Background: a small electrical box rides on top of a bartending robot's elbow, where drink can drip or splash on it. It is open at the top and needs a cover that a service engineer can lift off.

Heights are from the box's underside, positions from its centre.

- Box walls: 188.4 × 96.4 mm outside, rim at 51 mm.
- Four posts with M4 threads end at 54 mm, on a 110 × 70 mm rectangle, the long way along the box.
- A hose grommet on one long wall stands out from it and reaches up to 41 mm.
- The elbow moves quickly, so nothing may rattle.
- Quantity: 300 a year.

Drips run down the outside if the cover overlaps the walls, so it is a shallow tray turned upside down. Outside it measures 193 × 101 × 14 mm in 1.5 mm sheet, which leaves 0.8 mm a side round the box in bare metal. 0.08 mm of powder coat on both lid and box brings it down to 0.64 mm a side, or 1.28 mm over the length, so the lid still goes on when each folded tray is 0.5 mm out. At 192 × 100 mm only 0.28 mm would be left over the length, and it might not. The top rests on the posts at 54 mm and its edge hangs to 41.5 mm: 9.5 mm of overlap, and just clear of the hose grommet.

Four screws through 4.5 mm holes clamp the top to the posts and not to the thin rim, so it can't drum on the walls.

The blank is laser-cut from DC01 and gets four 90° bends with 1 mm inside radius. The long flanges reach past the ends of the short ones, but that doesn't close the corners: the bend relief leaves a notch 3.3 mm square in the top at each corner, and a slit of 1.8 mm runs from it down to the edge. Drink would drip in there, so after coating all four notches and slits are filled with neutral-cure silicone sealant, flush on the inside, which cures before the lid goes on. Powder coat protects it.

The model, in build123d, without the sealant:

```python
"""Box lid, drawn upside down: z = 0 is its outer top face, which lies 55.5 above the box's underside, and the flanges point to +z."""

from math import ceil, radians, tan
from typing import NamedTuple
from build123d import *

SHOULDER_OUT, SHOULDER_UP = 140, 450
ARM_LENGTH = 580
LEAN = 60
DROOP = 7.5
REAMING = 0.2
THREAD_PITCH = {3: 0.5, 4: 0.7, 5: 0.8, 6: 1, 8: 1.25, 10: 1.5, 14: 2, 16: 1.5, 20: 1.5, 36: 1.5}
CLEARANCE = {3: 3.4, 4: 4.5, 5: 5.5, 6: 6.6, 8: 9, 10: 11, 14: 15.5}
DRILL_POINT = 140
BOX_LID, BOX_MID, BOX_Z, BOX_LID_H, BOX_SHEET, BOX_POSTS = (193, 101), (27, -70), 193, 14, 1.5, (110, 70)  # the lid's outside leaves 0.8 a side round the box, before coating
X, Y, Z = Vector(1, 0, 0), Vector(0, 1, 0), Vector(0, 0, 1)


def seat(at, out, x=None):
    """A place whose z axis is out. On a face across x its own x runs along y, on the others along x."""
    return Plane(at, x or (Y if abs(out.X) > 0.9 else X), out).location


def corners(w, h):
    return [(sx * w / 2, sy * h / 2) for sx, sy in ((1, 1), (-1, 1), (-1, -1), (1, -1))]


def tidy(vector):
    return Vector(*(round(v, 6) for v in vector))


class Holes(NamedTuple):
    """Equal holes: their mouths, and the way out of the metal. Kinds: through, blind, flat, reamed, reamed home, reamed through, tapped, tapped through."""

    at: list
    out: Vector
    d: float
    depth: float
    kind: str = "through"
    point: float = DRILL_POINT

    @property
    def drill(self):
        return self.d - THREAD_PITCH[self.d] if "tapped" in self.kind else round(self.d - REAMING, 1) if "reamed" in self.kind else self.d

    @property
    def drilled(self):
        return self.depth + 2 * THREAD_PITCH[self.d] if self.kind == "tapped" else self.depth + 1 if self.kind == "reamed" else self.depth

    def section(self):
        r, core = self.d / 2, self.drill / 2
        if "through" in self.kind:
            return [(0, 0.1), (r, 0.1), (r, -self.depth), (0, -self.depth)]
        if self.kind == "flat":
            return [(0, 0), (r, 0), (r, -self.depth), (0, -self.depth)]
        step = [(r, -self.depth), (core, -self.depth)] if core < r else []
        return [(0, 0), (r, 0), *step, (core, -self.drilled), (0, -self.drilled - core / tan(radians(self.point / 2)))]

    def threads(self):
        return [{"male": False, "d": self.d, "pitch": THREAD_PITCH[self.d], "from": list(p), "to": list(Vector(p) - self.out * self.depth)} for p in self.at]


class Screws(NamedTuple):
    """Screws on the face where two pieces meet; the face's z points to their heads. Holes come in the frame of the piece that asks."""

    face: Location
    points: list
    d: int
    length: float
    grip: float
    norm: str = "ISO4762"
    washer: float = 0

    def holes(self, frame, z, d, depth, kind, side=1):
        face = frame.inverse() * self.face
        return Holes([tidy((face * Pos(*p, z)).position) for p in self.points], tidy(Plane(face).z_dir * side), d, depth, kind)

    def tapped(self, frame=Location(), through=0):
        if through:
            return self.holes(frame, 0, self.d, through, "tapped through")
        return self.holes(frame, 0, self.d, ceil(self.length - self.grip - self.washer + 1.5 * THREAD_PITCH[self.d]), "tapped")

    def clear(self, frame=Location(), side=1):
        return self.holes(frame, self.grip if side > 0 else 0, CLEARANCE[self.d], self.grip, "through", side)

    def counterbore(self, frame, depth):
        return self.holes(frame, self.grip + depth, {3: 6, 4: 8, 5: 10, 8: 14}[self.d], depth, "flat")

    def places(self):
        return [self.face * Pos(*p, self.grip + self.washer) for p in self.points]


def outline(points):
    """A face through (x, y) or (x, y, corner radius)."""
    with BuildSketch() as sketch:
        Polygon(*(p[:2] for p in points), align=None)
        for x, y, r in (p for p in points if len(p) == 3):
            fillet(sketch.vertices().sort_by_distance((x, y, 0))[0], r)
    return sketch.sketch.face()


def prism(face, plane, start, end):
    """A face of the plane, drawn from start to end along its normal."""
    return Solid.extrude(plane.offset(start) * face, plane.z_dir * (end - start))


def turned(section, at=(0, 0, 0), way=Z):
    """A solid of revolution from (radius, height) or (radius, height, corner radius)."""
    return Solid.revolve(Plane.XZ * outline(section), 360, Axis.Z).moved(seat(at, way))


def block(x0, x1, y0, y1, z0, z1):
    return Solid.make_box(x1 - x0, y1 - y0, z1 - z0, Plane((x0, y0, z0)))


def cut(*features):
    """Takes holes and bores out of the part that is being built."""
    tools = []
    for feature in features:
        tool = turned(feature.section())
        tools += [tool.moved(seat(p, feature.out)) for p in (feature.at if isinstance(feature, Holes) else [feature.at])]
    add(tools, mode=Mode.SUBTRACT)


class Bend(NamedTuple):
    """A fold on a line of the flat; what lies left of the line turns up by the angle."""

    start: tuple
    end: tuple
    angle: float
    radius: float
    thickness: float

    @property
    def k(self):
        return 0.38 if self.radius <= self.thickness else 0.43 if self.radius <= 3 * self.thickness else 0.5

    @property
    def allowance(self):
        return radians(abs(self.angle)) * (self.radius + self.k * self.thickness)


def setback(angle, radius, thickness):
    """From the middle of a bend in the flat to the corner where its two outer faces would meet."""
    return (radius + thickness) * tan(radians(abs(angle) / 2)) - Bend((), (), angle, radius, thickness).allowance / 2


def bend_axis(bend):
    along = (Vector(bend.end) - Vector(bend.start)).normalized()
    left = Z.cross(along)
    centre = Vector(bend.start) - left * bend.allowance / 2 + Z * (bend.thickness + bend.radius if bend.angle > 0 else -bend.radius)
    return centre, along, left


def swung(bend):
    """Takes a place on the flat beyond a bend to where it lies once bent."""
    centre, along, left = bend_axis(bend)
    return Pos(centre) * Location((0, 0, 0), along, bend.angle) * Pos(-centre - left * bend.allowance)


def folded(blank, thickness, bends):
    """A flat blank, bent along its lines, the outermost first."""
    sheet = prism(blank, Plane.XY, 0, thickness)
    for bend in bends:
        centre, along, left = bend_axis(bend)
        root = Plane((centre.X, centre.Y, 0), along, Z)
        zone = block(-1000, 1000, 0, bend.allowance, -0.1, thickness + 0.1).moved(root.location)
        strip = (sheet & zone).solid()
        body, leg = sorted((sheet - zone).solids(), key=lambda s: (s.center() - centre).dot(left))
        arc = Solid.revolve(strip.faces().sort_by(Axis(centre, left))[0], abs(bend.angle), Axis(centre, along * (1 if bend.angle > 0 else -1)))
        sheet = body.fuse(arc, leg.moved(swung(bend)), tol=0.01).clean().solid()
    return sheet


def pierced(face, *holes):
    """A flat face with (diameter, points) cut out of it."""
    with BuildSketch() as sketch:
        add(face)
        for d, points in holes:
            with Locations(*(tuple(p)[:2] for p in points)):
                Circle(d / 2, mode=Mode.SUBTRACT)
    return sketch.sketch.face()


SHOULDER = Pos(0, -SHOULDER_OUT, SHOULDER_UP)
ARM = SHOULDER * Rot(-LEAN, 0, 0)
ELBOW = ARM * Pos(0, 0, ARM_LENGTH) * Rot(LEAN + DROOP, 0, 0)
AT_BOX = ELBOW * Pos(*BOX_MID, BOX_Z)
BOX_FEET = Screws(AT_BOX, corners(*BOX_POSTS), 4, 9.5, BOX_SHEET)


def sheet(blank, thickness, bends=(), holes=()):
    with BuildPart() as part:
        add(folded(blank, thickness, bends))
        if holes:
            cut(*holes)
    return part.part


def tray(length, width, height):
    """A blank with four flanges, to outside sizes; the long flanges reach over the ends of the short ones."""
    t, r = BOX_SHEET, 1
    back = setback(90, r, t)
    x, y, root_x, root_y = length / 2 - back, width / 2 - back, length / 2 - r - t, width / 2 - r - t
    clear = 2 * y - root_y + 1
    quarter = [(x + height - back, root_y - 0.8), (root_x - 0.8, root_y - 0.8), (root_x - 0.8, clear), (length / 2, clear), (length / 2, y + height - back)]
    half = quarter + [(-u, v) for u, v in quarter[::-1]]
    lines = [((-root_x, y), (root_x, y)), ((root_x, -y), (-root_x, -y)), ((x, root_y), (x, -root_y)), ((-x, -root_y), (-x, root_y))]
    return outline(half + [(-u, -v) for u, v in half]), [Bend(a, b, 90, r, t) for a, b in lines], y - back


def box_lid():
    """After coating, silicone sealant fills the notch and the slit at each corner."""
    blank, bends, _ = tray(*BOX_LID, BOX_LID_H)
    return pierced(blank, (CLEARANCE[4], BOX_FEET.points)), BOX_SHEET, bends, []


result = sheet(*box_lid())
```
